The tool column of a tyre changer tilts backward on a pin above the cabinet. A plate on each side of its foot links column, pin and tilt cylinder, and rests on the cabinet when the column is upright.

- Datum: pivot pin axis, pin 29.8 mm; column upright.
- Column: box tube 100 mm wide, from 100 mm ahead to 40 mm behind, with its lower end 24 mm below. Welded.
- Cabinet top: 42 mm below. It is ribbed between 162 and 168 mm ahead.
- Tilt pin: 16 mm, 140 mm ahead and 14 mm below.
- The hinge lugs leave 9 mm beside the column.
- The column tilts back 25.5 degrees and must not touch the cabinet.
- Loads per plate: 2.5 kN from the cylinder, 5 kN on the forward stop.
- 2,000 a year.

One flat plate can hold both pins and be the stop, so I laser cut it from 8 mm S235. That fits the 9 mm gap with 1 mm to run in. The tilt pin presses with 2,500 / (16 x 8) = 20 MPa, so mild steel is enough.

The front reaches down as a toe that stands on the cabinet's top from 135 to 183 mm ahead of the pivot, right over the rib. Its 48 x 8 mm foot carries 5 kN at 13 MPa, and the long lever keeps that load low.

Behind the toe the lower edge rises to 27 mm below the pivot. That is 3 mm below the tube, which leaves a ledge for the weld. The rear edge stops 8 mm short of the tube's back. When the column tilts, this corner clears the cabinet by about 4 mm; carried to the tube's back it would clear by only 0.4 mm. The pin holes are 30.3 and 16.4 mm, and stay masked when the welded column is powder coated.

CAD program (CadQuery, mm):

```python
"""Cheek, seen from the side: x runs back from the cabinet's front, y up from the floor.

The pivot pin's axis, the brief's datum, is at (740, 562).
"""

import cadquery as cq

HEIGHT = 520
EYE_PIN = 16
PIVOT_D = 30
COLUMN_FRONT = 640
COLUMN_BACK = 780
COLUMN_FOOT = 538
CHEEK = 8
PIVOT_Y = 740
PIVOT_Z = 562
TILT_PIN = (600, 548)

TOE, KNEE = (557, 540), (625, 640)

part = (
    cq.Workplane("XY")
    .polyline([
        (TOE[0], HEIGHT),
        (605, HEIGHT),
        (COLUMN_FRONT, COLUMN_FOOT - 3),
        (COLUMN_BACK - 8, COLUMN_FOOT - 3),
        (COLUMN_BACK - 8, KNEE[1]),
        KNEE,
        TOE,
    ])
    .close()
    .extrude(CHEEK)
    .edges("|Z").edges(">(1, 1, 0)")
    .fillet(5)
    .faces(">Z").workplane(origin=(0, 0, 0))
    .pushPoints([(PIVOT_Y, PIVOT_Z)])
    .hole(PIVOT_D + 0.3)
    .pushPoints([TILT_PIN])
    .hole(EYE_PIN + 0.4)
)

result = part
```
